All leads of one drone arm enter a hollow lamp beam through a single opening, which must stay shut to splashing water.

Datum: centre of the opening.
- Beam: an oblong seat 18 × 8 mm with 3.2 mm corners, 4 mm deep. Behind it the opening narrows to 17.2 × 6.8.
- Outside, the arm's bulkhead overlaps each end of the seat by about 0.5 mm and keeps the seal from coming out. Between the ends it is open for the leads.
- Leads: six of 1.7 mm, four of 2.1 mm and one of 2.6 mm. All pass straight through and are threaded before their plugs go on. Their places are free, but left and right should mirror each other.
- The beam reaches 85 °C; the air may be at -20 °C.
- The leads don't move here once fitted.
- 1,000 a year.

Round leads in one common hole leave gaps between them, so each of the eleven gets a hole of its own, as large as the lead. The squeeze comes from outside: the block is 18.5 × 8.5 mm, 0.25 mm over the seat on every side, and pressing it in closes the holes on the leads.

Silicone stays elastic from -20 to 85 °C, and compression moulding suits a plain block with pins for the holes.

The six thin leads and the 2.6 mm one lie in an upper row, the four of 2.1 mm in a lower row 3.1 mm beneath. The thinnest web between holes is 0.5 mm, and at least 1.1 mm remains to the outside, or 0.77 mm at the chamfered face.

At 4 mm the block fills the seat's depth, held between its ledge and the bulkhead. A 0.4 mm chamfer round one face leads it in.

The part in build123d (millimetres):

```python
"""Harness seal. The origin lies on the seat's ledge, 7.8 below the centre of the opening: x runs across, y up and z out toward the arm. Heights named z are drawn along y."""

import math
from build123d import *

SIDES = (1, -1)
TUNNEL_Z = 7.8
TUNNEL_R = 3.2
SEAL_SEAT = (18, 8)
SEAL_T = 4


def rounded(points, z=0):
    """A closed wire through corners (x, y, radius) at height z."""
    spots, arcs, ends = [Vector(x, y, z) for x, y, _ in points], [], []
    for k, (here, (_, _, r)) in enumerate(zip(spots, points)):
        back, on = (spots[k - 1] - here).normalized(), (spots[(k + 1) % len(spots)] - here).normalized()
        half = math.acos(back.dot(on)) / 2
        a, b = here + back * (r / math.tan(half)), here + on * (r / math.tan(half))
        ends.append((a, b))
        arcs.append([Edge.make_three_point_arc(a, here + (back + on).normalized() * (r / math.sin(half) - r), b)] if r else [])
    return Wire([e for k, arc in enumerate(arcs) for e in (*arc, Edge.make_line(ends[k][1], ends[(k + 1) % len(ends)][0]))])


def oblong(size, z, r, grown=0):
    """The corners (x, z, radius) of a rounded rectangle about the height z."""
    return [(a * (size[0] / 2 + grown), z + b * (size[1] / 2 + grown), r + grown) for a, b in ((-1, -1), (1, -1), (1, 1), (-1, 1))]


PHASE_D, LAMP_LEAD_D, SIGNAL_D, SEAL_OVER = 1.7, 2.1, 2.6, 0.25
PHASE_WAYS, PHASE_Z, LAMP_WAYS, LAMP_WAY_Z = (2.7, 4.9, 7.1), TUNNEL_Z + 1.4, (1.6, 4.6), TUNNEL_Z - 1.7

with BuildPart() as seal:
    with BuildSketch():
        add(Face(rounded(oblong(SEAL_SEAT, TUNNEL_Z, TUNNEL_R, SEAL_OVER))))
        for d, xs, z in ((PHASE_D, PHASE_WAYS, PHASE_Z), (LAMP_LEAD_D, LAMP_WAYS, LAMP_WAY_Z), (SIGNAL_D, [0], PHASE_Z)):
            with Locations(*sorted({(s * x, z) for x in xs for s in SIDES})):
                Circle(d / 2, mode=Mode.SUBTRACT)
    extrude(amount=SEAL_T)
    chamfer(seal.faces().sort_by(Axis.Z)[0].outer_wire().edges(), 0.4)

result = seal.part
```
